This sheet builds up the iron core of a small permanent-magnet rotor. A core has 34 sheets in 11.9 mm, and we make 20,000 rotors a year: 680,000 sheets.

Measured from the axis: the core is pressed on a knurled shaft seat of 10.06 mm. Magnets are bonded round it in two rows of eight. Each is an arc of 39.5° with an inner radius of 11.8 mm, 2.05 mm thick in the middle and 0.75 mm at its edges; the adhesive wants 0.05 mm. The second row has to sit 7.5° round from the first, and we want only one sheet shape for both. The sheets are baked into a pack in a fixture that we can build to suit. Peak torque is 0.49 N m at up to 4500 rpm. A band is wound over the magnets afterwards, so nothing may stand above their edges.

Magnets need a true seat and an exact angle, and a die gives both for nothing once it is cut. The sheet is 0.35 mm M270-35A, stamped in a progressive die.

The outside is 23.5 mm, which leaves the 0.05 mm of adhesive. Eight nibs, 0.8 mm wide, stand between the magnets with about 0.17 mm on each side. They space the magnets and back up the bond: at peak torque each of the sixteen magnets pushes with only about 2.5 N. At 0.5 mm high they stay below the magnets' edges.

The 7.5° comes from two 2 mm holes for the fixture's pins. They lie at 8.2 mm radius, on a line 3.75° off a magnet's centre. Turn half the sheets over and the same pins put their nibs 7.5° round. The 10 mm bore gives a press fit of 0.06 mm on the knurl.

The part in build123d (millimetres):

```python
"""Rotor lamination."""

from build123d import *

SHEET = 0.35
POLES, SKEW, CORE_D, CORE_BORE = 8, 7.5, 23.5, 10
NIB_W, NIB_H, INDEX_R, INDEX_D = 0.8, 0.5, 8.2, 2

with BuildPart() as lamination:
    with BuildSketch():
        Circle(CORE_D / 2)
        with PolarLocations(CORE_D / 2, POLES, 180 / POLES):  # nibs space the magnets and back up their bond
            RectangleRounded(2 * NIB_H, NIB_W, 0.2)
        Circle(CORE_BORE / 2, mode=Mode.SUBTRACT)
        with PolarLocations(INDEX_R, 2, SKEW / 2):  # for the stacking pins; the rear half is turned over, which gives the skew
            Circle(INDEX_D / 2, mode=Mode.SUBTRACT)
    extrude(amount=SHEET)

result = lamination.part
```
